One hollow shaft carries the drive along a robot's forearm to the reducer that rolls the wrist. It turns at up to 3470 rpm with a peak of 5 N m. A 20 mm shaft turns inside it.

Distances run forward from the rear end of its driving hub:
- 0 to 18 mm: hub with an involute spline, 58 teeth, module 0.5, 25°; the shaft plugs in blind from the front
- 530 to 537 mm: lip of a 30 mm oil seal
- 552 to 565 mm: ball bearing, bore 30 mm, pushed on from the rear
- 565 to 593 mm: reducer's input, bore 30 mm, with a 5 × 3 × 12 mm key centred at 579 mm

Bearing and input must be held along the axis. A 20 × 26 × 4 mm seal between the two shafts sits in the front end. Nothing may pass 612 mm. Yearly need: 400.

Drawn C45 tube, 32 mm outside with a 4 mm wall, needs only sawing, turning, grinding and small cuts. Tube of 30 mm would leave nothing to grind off for the 30.01 mm seat. Its 24 mm bore leaves 2 mm round the inner shaft.

Torque hardly matters: in the thinnest ring, the 27.5 mm neck where the spline cutter runs out, 5 N m gives about 3 MPa. Whirling matters more. Over the 550 mm between the middles of hub and bearing, (π/2)·√(EI/mL⁴) gives about 15 500 rpm, more than four times the running speed.

The front 52 mm is ground to 30.01 mm for bearing and reducer input. Nothing behind is over 29.97 mm, so the bearing slides along freely until it reaches its seat. Two circlip grooves enclose bearing and input together.

The rear end has a 1.2 mm lead-in, because the fitter cannot see the hub. The land under the oil seal is hardened. A 26 mm counterbore, 4 mm deep, holds the inner seal, and the tube ends at 603 mm.

The part in build123d (millimetres):

```python
"""A4 tube. z points forward; the rear end of the driving hub, the brief's zero, lies at z = -120. The tables also hold sizes of the robot's other parts."""

import math
from build123d import *

FOREARM_L = 820
PITCH = {3: 0.5, 4: 0.7, 5: 0.8, 6: 1, 8: 1.25, 10: 1.5, 12: 1.75, 14: 2, 16: 2, 20: 2.5, 50: 1.5}
TAP_DRILL = {3: 2.5, 4: 3.3, 5: 4.2, 6: 5, 8: 6.8, 10: 8.5, 12: 10.2, 14: 12, 16: 14, 20: 17.5}
PRESS = 0.06
SEAT = 0.01


def polar(r, angle):
    return r * math.cos(math.radians(angle)), r * math.sin(math.radians(angle))


SMALL_SHAFT = (19, 40)
ARM_REAR = -230
ARM_NOSE = 415
NOSE_D = 180
A5_SEAT = 50
UNIT_OUT_D = 92
UNIT_PILOT = (30, 8)
UNIT_LIP_Z = 16
HOLLOW_D = 174
ROOT_L = 30
ROOT_RIM = 3
ROOT_PILOT = (126, 5)
MITRE_FRONT = 17
MITRE_BACK = 36
CARTRIDGE_D = 50
SOLID_CARTRIDGE, HOLLOW_CARTRIDGE = (70, 36, 8), (75, 32, 18)  # flange diameter, nose length, flange length
CROSS_X = {"A5": -240, "A6": -165}
TRUNNION_BEARING = (75, 95, 10)
A4_TUBE, A5_TUBE, SHAFT_D = (30, 3), (20, 3), 12
TUBE_KEY, KEY_L = (5, 3, 1.9, 1.2), 12
SLIP = 0.03  # the play of a slip fit
SPLINE_MODULE, SPLINE_ANGLE, SPLINE_PLAY, SPLINE_LEAD, SPLINE_NECK = 0.5, 25, 0.06, 1.2, 8
END_M = 4
END_THREAD = 10
KEY = {12: (4, 4, 2.5, 1.8), 19: (6, 6, 3.5, 2.8), 32: (10, 8, 5, 3.3), 20: TUBE_KEY, 30: TUBE_KEY}
BELT_PITCH = 5
TEETH_W = 14
RIM_T = 1.5
TEETH = {"A4 motor": 50, "A4 tube": 42, "A5 motor": 30, "A5 tube": 30, "cross": 24, "A5 input": 22, "A6 hollow": 27, "roller": 20}
REAR_BELT = {"A5": 10, "A4": 30}  # where the teeth begin, from the motors' face
WRIST_BELT = {"A6": 88, "A5": 104}  # and from the forearm's middle
FLANGE_D = 125
FLANGE_RECESS = (63, 8)
FLANGE_SKIRT = 14
FLANGE_WAIST = (116, 2, 14)  # diameter, from, to


def facing(origin, normal, x=(1, 0, 0)):
    """A plane whose normal points out of the metal."""
    return Plane(origin, x, normal)


def turned(profile, plane=Plane.XY):
    """A solid of revolution about the plane's normal, from (diameter, height) corners."""
    outline = Wire.make_polygon([(d / 2, 0, z) for d, z in profile])
    return Solid.revolve(Face(outline), 360, Axis.Z).moved(plane.location)


def rod(d, z0, z1, plane=Plane.XY, end_d=None):
    return turned([(0, z0), (d, z0), (end_d or d, z1), (0, z1)], plane)


def placed(solid, plane, points):
    return [solid.moved(plane.location * Pos(*p)) for p in points]


def point_of(d):
    """The height of a 140 degree drill's point."""
    return d / 2 * math.tan(math.radians(20))


def tap_hole_depth(m, depth):
    return depth + 3 * PITCH[m]


def cut(tools):
    add(tools, mode=Mode.SUBTRACT, clean=False)


def holes(plane, points, d, depth, above=1):
    """Plain holes or flat-bottomed sinks."""
    cut(placed(rod(d, -depth, above), plane, points))


def tapped(plane, points, m, depth, above=1):
    """Blind threads, each with its tapping hole."""
    d, deep = TAP_DRILL[m], tap_hole_depth(m, depth)
    cut(placed(turned([(0, above), (m, above), (m, -depth), (d, -depth), (d, -deep), (0, -deep - point_of(d))]), plane, points))


def prism(outline, plane, z0, z1):
    return Solid.extrude(outline.faces()[0].moved(plane.offset(z0).location), plane.z_dir * (z1 - z0))


PLATE_D, PLATE_DEPTH, PLATE_T = 92, 86, 32  # the seat of the sleeve that carries both rear pulleys
END_BEARING_X = CROSS_X["A6"] + MITRE_BACK
END_BEARING_L = 20


def pulley_d(name):
    return round(TEETH[name] * BELT_PITCH / math.pi - 1.14, 2)


def rim_d(name):
    return round(pulley_d(name) + 5)


A5_BEARINGS, A4_BEARINGS, A5_HUB, A4_HUB = (30, 67), (48, 86), (58, 84), (110, 128)
HUB_END, A5_INPUT_END = WRIST_BELT["A5"] + TEETH_W, A5_SEAT + UNIT_LIP_Z + 6


def spline_bore(d):
    return d - 3.6 * SPLINE_MODULE


TURNED = {
    "wrist root": (-ROOT_PILOT[1], [(ROOT_PILOT[0] - 0.1, 0), (NOSE_D, ROOT_L + ROOT_RIM)], [(40, 4), (46, ROOT_L - 13), (55, ROOT_L), (HOLLOW_D, ROOT_L + ROOT_RIM)]),
    "tool flange": (-FLANGE_SKIRT, [(FLANGE_D, 20)], [(113, -3), (UNIT_OUT_D, 0), (0, 20 - FLANGE_RECESS[1]), (FLANGE_RECESS[0], 20)]),
    "solid cartridge": (0, [(CARTRIDGE_D - 0.03, SOLID_CARTRIDGE[1]), (SOLID_CARTRIDGE[0], 44)], [(28 - SEAT, 8), (24, 36), (28 - SEAT, 44)]),
    "hollow cartridge": (0, [(CARTRIDGE_D - 0.03, HOLLOW_CARTRIDGE[1]), (HOLLOW_CARTRIDGE[0], 50)], [(32 - SEAT, 7), (28, 43), (32 - SEAT, 50)]),
    "trunnion": (0, [(CARTRIDGE_D - 0.03, HOLLOW_CARTRIDGE[1]), (TRUNNION_BEARING[0] - 2 * SEAT, 50)], [(32 - SEAT, 7), (28, 35), (40, 36), (47 - SEAT, 50)]),
    "bearing plate": (A4_BEARINGS[0], [(PLATE_D - 2, PLATE_DEPTH), (PLATE_D - SLIP, PLATE_DEPTH + PLATE_T)], [(72 - SEAT, A4_BEARINGS[0] + 9), (66, A4_BEARINGS[1]), (72 - SEAT, A4_BEARINGS[1] + 9), (74, PLATE_DEPTH + PLATE_T)]),
    "centring pin": (0, [(UNIT_PILOT[0] - 0.03, 7), (UNIT_PILOT[0] + PRESS, 25), (44, 31)], []),
    "bevel shaft": (MITRE_FRONT + 1, [(SHAFT_D + SEAT, 44), (15, 72), (SHAFT_D + SEAT, HUB_END - 1)], []),
    "A5 input shaft": (1 - A5_INPUT_END, [(SHAFT_D + SEAT, -28), (16, -23), (SHAFT_D + SEAT, HUB_END)], []),
    "A6 pulley shaft": (MITRE_FRONT, [(A5_TUBE[0] + SEAT, 86), (26, WRIST_BELT["A6"] - RIM_T), (rim_d("A6 hollow"), WRIST_BELT["A6"]), (pulley_d("A6 hollow"), WRIST_BELT["A6"] + TEETH_W)], [(14, 88), (19, 94), (28 - SEAT, 102)]),
    "cross pulley": (0, [(pulley_d("cross"), TEETH_W), (rim_d("cross"), TEETH_W + RIM_T), (24, 30)], [(SHAFT_D, 30)]),
    "A5 input pulley": (-2, [(16, 0), (pulley_d("A5 input"), TEETH_W), (rim_d("A5 input"), TEETH_W + 2 * RIM_T)], [(SHAFT_D, TEETH_W), (17, TEETH_W + 2 * RIM_T)]),
    "motor pulley": (0, [(pulley_d("A4 motor"), TEETH_W), (rim_d("A4 motor"), TEETH_W + RIM_T), (34, 34)], [(SMALL_SHAFT[0], 34)]),
    "A5 motor pulley": (0, [(pulley_d("A5 motor"), TEETH_W), (rim_d("A5 motor"), TEETH_W + 2 * RIM_T)], [(SMALL_SHAFT[0], TEETH_W + 2 * RIM_T)]),
    "A5 tube pulley": (REAR_BELT["A5"], [(pulley_d("A5 tube"), 24), (rim_d("A5 tube"), 25.5), (38.5, A5_BEARINGS[0]), (35 + SEAT, A5_HUB[1])], [(30.5, A5_HUB[0]), (spline_bore(A5_TUBE[0]), A5_HUB[1])]),
    "A4 tube pulley": (REAR_BELT["A4"], [(pulley_d("A4 tube"), 44), (rim_d("A4 tube"), 45.5), (59, A4_BEARINGS[0]), (55 + SEAT, A4_BEARINGS[1] + 15), (54.4, A4_HUB[1])], [(47 - SEAT, A5_BEARINGS[0] + 7), (42, A5_BEARINGS[1]), (47 - SEAT, A5_BEARINGS[1] + 7), (48, A4_HUB[1])]),
    "A4 drive bush": (A4_HUB[0], [(48 + PRESS, A4_HUB[1])], [(spline_bore(A4_TUBE[0]), A4_HUB[1])]),
}
COUPLING_HUB = (SMALL_SHAFT[1], 57)
A4_UNIT_X, A5_APEX, A6_APEX = ARM_NOSE + ROOT_L, FOREARM_L + CROSS_X["A5"], FOREARM_L + CROSS_X["A6"]
DRIVE_SHAFTS = {
    "A4 tube": (*A4_TUBE, ARM_REAR + A4_HUB[0], A4_UNIT_X + 38, 52),
    "A5 tube": (*A5_TUBE, ARM_REAR + A5_HUB[0] + 1, A5_APEX - MITRE_FRONT + 6, 75.5),
    "A6 bar": (SHAFT_D, 0, ARM_REAR + SMALL_SHAFT[1] + 2, FOREARM_L + END_BEARING_X + END_BEARING_L, 40),  # it has no shoulder, so its end washer seats on its nose
}
TUBE_SEALS = {"A4 tube": (26, 4), "A5 tube": (16, 3)}  # in each tube's nose, round the next shaft: outside diameter, width
SPLINE_END = {"A4 tube": ARM_REAR + A4_HUB[1] + 1, "A5 tube": ARM_REAR + A5_HUB[1] + 1, "A6 bar": ARM_REAR + COUPLING_HUB[1] + 1}
KEYS = {
    "bevel shaft": (27, 103),
    "A5 input shaft": (-43, 111),
    "A6 pulley shaft": (27,),
    "A4 tube": (A4_UNIT_X + 14,),
    "A5 tube": (A5_APEX - 27,),
    "A6 bar": (A6_APEX + 27,),
}
CIRCLIP = {20: (19, 1.2, 23.6), 30: (28.6, 1.5, 35.6), 35: (33, 1.5, 40.6), 55: (52, 2, 62)}
CIRCLIPS = {
    "A5 tube": (20, A5_APEX - MITRE_BACK - sum(HOLLOW_CARTRIDGE[1:]) - 1.25, A5_APEX - MITRE_FRONT + 0.05),
    "A4 tube": (30, A4_UNIT_X - 13 - 1.55, A4_UNIT_X + 28.05),
    "A5 tube pulley": (35, A5_BEARINGS[1] + 7.05),
    "A4 tube pulley": (55, A4_BEARINGS[1] + 9.05),
}
NOSE_RING = (CARTRIDGE_D - 3, 22, 24.8)
GROOVES = {name: [(CIRCLIP[d][0], z - 0.05, z + CIRCLIP[d][1] + 0.05) for z in starts] for name, (d, *starts) in CIRCLIPS.items()} | {name: [NOSE_RING] for name in ("solid cartridge", "hollow cartridge", "trunnion")} | {"tool flange": [FLANGE_WAIST]}
TAPPED_ENDS = {name: [facing((0, 0, TURNED[name][0]), (0, 0, -1)), Plane.XY.offset(TURNED[name][1][-1][1])] for name in ("bevel shaft", "A5 input shaft")} | {"A6 bar": [Plane.XY.offset(DRIVE_SHAFTS["A6 bar"][3])]}
EDGE = 0.4


def contour(start, steps, outside):
    """The corners of a stepped outline, (diameter, z), each proud edge broken."""
    sign, points, z = (1 if outside else -1), [], start
    for k, (d, end) in enumerate(steps):
        proud = lambda j: d > 0 and end - z > 2 * EDGE and (not 0 <= j < len(steps) or sign * (d - steps[j][0]) > 4 * EDGE)
        points += [(d - sign * 2 * EDGE, z), (d, z + EDGE)] if proud(k - 1) else [(d, z)]
        points += [(d, end - EDGE), (d - sign * 2 * EDGE, end)] if proud(k + 1) else [(d, end)]
        z = end
    return points


def key_seat(d, z):
    return facing((d / 2 - KEY[d][2], 0, z), (1, 0, 0), (0, 0, 1))


def key_outline(d):
    with BuildSketch() as outline:
        SlotOverall(KEY_L, KEY[d][0])
    return outline.sketch


def spline_teeth(d):
    return round(d / SPLINE_MODULE) - 2


def spline_flanks(d, hub):
    """The flanks of a shaft's teeth, or of its hub's gaps, each as three points, anticlockwise round; a tooth lies on +x."""
    m, count, angle = SPLINE_MODULE, spline_teeth(d), math.radians(SPLINE_ANGLE)
    pitch, play = m * count / 2, SPLINE_PLAY / 2 * (1 if hub else -1)
    involute = lambda r: math.tan(a := math.acos(min(pitch * math.cos(angle) / r, 1))) - a
    half = lambda r: math.degrees((math.pi * m / 2 + play) / (2 * pitch) + involute(pitch) - involute(r))
    radii = [pitch + m * h for h in ((-1, 0, 1.2) if hub else (-1.25, 0, 1.05))]
    return [[polar(r, 360 * k / count + side * half(r)) for r in radii[::-side]] for k in range(count) for side in (-1, 1)]


def spline(d, z0, z1, hub=False):
    flanks = spline_flanks(d, hub)
    edges = [edge for flank, following in zip(flanks, flanks[1:] + flanks[:1]) for edge in (Edge.make_three_point_arc(*flank), Edge.make_line(flank[-1], following[0]))]
    return prism(Face(Wire(edges)), Plane.XY, z0, z1)


def shaft_features(name):
    """Key seats, grooves and tapped ends."""
    for z in KEYS.get(name, ()):
        d = shaft_d_at(name, z)
        cut(prism(key_outline(d), key_seat(d, z), 0, 5))
    for d, z0, z1 in GROOVES.get(name, ()):
        cut(turned([(d, z0), (d + 10, z0), (d + 10, z1), (d, z1)]))
    for plane in TAPPED_ENDS.get(name, ()):
        tapped(plane, [(0, 0)], END_M, END_THREAD)


def shaft_d_at(name, z):
    return DRIVE_SHAFTS[name][0] if name in DRIVE_SHAFTS else round(next(d for d, end in TURNED[name][1] if z < end))


def spline_neck(name):
    """The neck in which the hob runs out: diameter, from, to."""
    return DRIVE_SHAFTS[name][0] - 5 * SPLINE_MODULE, SPLINE_END[name], SPLINE_END[name] + SPLINE_NECK


name = "A4 tube"

d, wall, start, end, seat_l = DRIVE_SHAFTS[name]
bore, (neck, z0, z1) = d - 2 * wall if wall else 0, spline_neck(name)
tail = [(d - 2 * SPLINE_LEAD, start), (d - SLIP, start + SPLINE_LEAD), (d - SLIP, z0), (neck, z0), (neck, z1)]
with BuildPart() as shaft:
    add(turned([(bore, start), *tail, *contour(z1, [(d - SLIP, end - seat_l), (d + SEAT, end)], True), (bore, end)]))
    cut(rod(d + 2, start - 1, z0 + 1) - spline(d, start - 2, z0 + 2))
    if name in TUBE_SEALS:
        holes(Plane.XY.offset(end), [(0, 0)], *TUBE_SEALS[name])
    shaft_features(name)

result = shaft.part
```
